- Closes one side of a robot's upper arm over belts or harness; the same piece must fit both sides.
- Datum: shoulder axis x 0, elbow axis x 250, arm mid-plane z 0.
- Arm cheek to be wrapped: z 41 to 49, edge radius 56.3 round the shoulder axis and 38.3 round the elbow axis.
- Neighbouring links turn just below, with faces at z 39.5.
- Fixing points: four posts with M3 threads, tops at z 74, at x 42 and 202, y ±28.
- Parts inside stand up to z 80.
- The forearm's cover, z 39.5 to 54, swings round the elbow axis, its nose 55 mm from it. With the elbow folded to its limit of 120°, that cover's flank lies along the arm's side, 44 mm from the centre line. The metal stop is 0.8° further.
- No working load, only knocks and handling. Keeps fingers out (IP30).
- Indoors, 5 to 40 °C.
- 2,000 a year.

A deep, closed shape needed 2,000 times a year suits injection moulding. ABS takes knocks and can be moulded in its final colour.

- The outline is symmetrical about the arm's centre line, so one mould serves both sides.
- The skirt starts at z 41.4, clear of the turning links, and passes the cheek's edge with about 0.8 mm to spare. It has 3° of draft.
- The face is crowned to z 84. With a 2.5 mm wall the inside is at 81.5 on the centre line, just above the tallest parts.
- Two screws along one edge hold it. Their heads sink into wells with a 2.5 mm floor on the posts. Two hollow bosses rest on the other posts, so the face is supported at four points with half the screws.
- The elbow end has radius 42, 13 mm inside the path of the forearm cover's nose. The sides are the tight place: they stand 42 to 43 mm from the centre line, which leaves about 2 mm to that cover's flank at full fold and 1 mm at the metal stop, so they must not grow outward.

The model, in CadQuery:

```python
"""Arm cover."""

import math
import cadquery as cq


def cos(degrees):
    return math.cos(math.radians(degrees))


def polar(radius, degrees, about=(0, 0)):
    return about[0] + radius * cos(degrees), about[1] + radius * cos(degrees - 90)


UPPER_ARM = 250
CLEAR = {3: 3.4, 4: 4.5, 5: 5.5, 6: 6.6, 8: 9}
LINK_HALF, JOINT_GAP = 39.5, 1.5
BARREL_R = 60
FORK_HALF = LINK_HALF + JOINT_GAP
ARM_HALF, ELBOW_R, ARM_WAIST_R = 43, 42, 30
ARM_CROWN = [(-64, 74), (-32, 84), (264, 84), (296, 74)]
ARM_CROWN_R, ARM_CROWN_BLEND, ARM_COVER_DRAFT, ARM_COVER_EDGE, ARM_COVER_WALL = 450, 60, 3, 5, 2.5
ARM_COVER_SCREWS = [(42, 28), (202, 28)]
STANDOFF = 25
RIM_GAP = 0.4
ARM_COVER_RESTS = [(x, -y) for x, y in ARM_COVER_SCREWS]
CHEEK_Z = 49


def pegs(d, at, z0, z1, draft):
    """Round pegs drawn from z0 to z1, narrowing by the draft as they go."""
    return cq.Workplane("XY", origin=(0, 0, z0)).pushPoints(at).circle(d / 2).extrude(z1 - z0, taper=draft)


def arm_outline(plane, inset=0):
    """The barrel and the elbow, joined by tangents that blend into the barrel at the waist."""
    r0, r1 = ARM_HALF - inset, ELBOW_R - inset
    barrel, waist = BARREL_R - inset, ARM_WAIST_R + inset
    lean = math.degrees(math.acos((r0 - r1) / UPPER_ARM))
    turn = lean - math.degrees(math.acos((r0 + waist) / (barrel + waist)))
    centre = polar(barrel + waist, turn)
    x0, y0 = polar(barrel, turn)
    xm, ym = polar(-waist, (turn + lean) / 2, centre)
    x1, y1 = polar(-waist, lean, centre)
    x2, y2 = polar(r1, lean, (UPPER_ARM, 0))
    return (
        plane.moveTo(x0, y0)
        .threePointArc((-barrel, 0), (x0, -y0))
        .threePointArc((xm, -ym), (x1, -y1))
        .lineTo(x2, -y2)
        .threePointArc((UPPER_ARM + r1, 0), (x2, y2))
        .lineTo(x1, y1)
        .threePointArc((xm, ym), (x0, y0))
        .close()
    )


def arm_cover_body(inset=0):
    """A deep skirt under a face that is crowned across and falls away at both ends."""
    line = [(x, z - inset) for x, z in ARM_CROWN]
    centre = ARM_CROWN[1][1] - ARM_CROWN_R
    start = (line[0][0], centre)
    section = (
        cq.Sketch()
        .polygon([start, (line[-1][0], centre), *line[::-1], start])
        .vertices(">Y")
        .fillet(ARM_CROWN_BLEND - inset)
    )
    crown = (
        cq.Workplane("XZ")
        .placeSketch(section)
        .revolve(40, (0, centre), (1, centre))
        .rotate((0, 0, centre), (1, 0, centre), -20)
    )
    z0, z1 = FORK_HALF + RIM_GAP, ARM_CROWN[1][1] + 2
    return (
        arm_outline(cq.Workplane("XY", origin=(0, 0, z0)), inset)
        .extrude(z1 - z0, taper=ARM_COVER_DRAFT)
        .intersect(crown)
        .edges()
        .filter(lambda e: e.BoundingBox().zmin > CHEEK_Z)
        .fillet(ARM_COVER_EDGE - inset)
    )


# Screwed to two standoffs along one edge; two hollow bosses rest on standoffs along the other.
floor, top = CHEEK_Z + STANDOFF, ARM_CROWN[1][1]
bosses = pegs(10.4, ARM_COVER_SCREWS, floor, top, -2)
rests = pegs(6, ARM_COVER_RESTS, floor, top, -1).cut(pegs(3, ARM_COVER_RESTS, floor, top, 1))

hollow = arm_cover_body(ARM_COVER_WALL).cut(bosses).cut(rests)

cover = (
    arm_cover_body()
    .cut(hollow)
    # Openings that sink a screw head down to a standoff
    .cut(pegs(7, ARM_COVER_SCREWS, floor + ARM_COVER_WALL, top + 1, -2))
    .cut(pegs(CLEAR[3], ARM_COVER_SCREWS, floor, top, -1))
)

result = cover
```
